Compressed air reaches a chemical pump through an upright elbow on its front, and a short line is needed from that elbow up to the bench's air supply. The elbow has a 1/2 in flare end for 12.7 x 9.5 mm tube: with the line's lower end as zero, a nose 13.1 mm wide reaches 7 mm up inside it and then tapers to 9.5 mm at 9 mm, while a nut 21 mm long, with a 13.1 mm hole, draws the line down from outside. The air is clean and dry at 4.1 bar, acid fumes surround the pump, there is 205 mm of height above the lower end, the line must come off for service, and 500 are made a year.

The elbow settles the tube's section, 12.7 x 9.5 mm, so I cut it from extruded stock. PFA is unharmed by acid fumes and can be flared hot. At 4.1 bar its 1.6 mm wall carries 0.41 x 9.5 / (2 x 1.6) = 1.2 MPa.

The lower end is widened to 16.6 mm outside and 13.4 mm inside over 7 mm, which slips over the 13.1 mm nose. A cone 2 mm long leads back to the plain tube. The nut presses on the outside of that cone and closes its inside on the nose's taper, so the joint seals without a separate ring. The flare cannot pass the nut's 13.1 mm hole, and so holds against the air's push of about 0.41 x π/4 x 13.4² = 58 N.

The tube is 95 mm long, well within the height allowed. Its 86 mm of straight length lets the 21 mm nut slide back clear of the flare when the line comes off. The free end stays 12.7 x 9.5 mm up to 95 mm, where a 1/2 in tube union grips it against the air's push of 0.41 x π/4 x 12.7² = 52 N. An end narrowed to 10.7 mm would stand 1 mm clear all round in that union, with nothing else to hold it.

The part in build123d (millimetres):

```python
"""Air tube."""

from build123d import *


class AIR:
    """The 1/2 in flare: the tube's outside and bore, the mouth's outside and length."""
    tube, bore, mouth, length = 12.7, 9.5, 16.6, 7


FLARE_CONE = 2
AIR_TUBE_L = 95


def turned(*corners):
    """A round piece about Z from the corners (diameter, z) or (diameter, z, fillet) of its section."""
    with BuildPart() as piece:
        with BuildSketch(Plane.XZ) as half:
            Polygon(*[(c[0] / 2, c[1]) for c in corners], align=None)
            for d, z, r in (c for c in corners if len(c) == 3):
                fillet(half.vertices().sort_by_distance((d / 2, z, 0))[0], r)
        revolve(axis=Axis.Z)
    return piece.part


def flared(f, *far_end):
    """A tube with its flare's mouth at z = 0; far_end lists the outside's last corners."""
    outside = [(f.mouth, 0), (f.mouth, f.length), (f.tube, f.length + FLARE_CONE), *far_end]
    return turned(*outside, *[(d - f.tube + f.bore, z) for d, z in reversed(outside)])


result = flared(AIR, (AIR.tube, AIR_TUBE_L))  # plain to the end, for a 1/2 in tube union
```
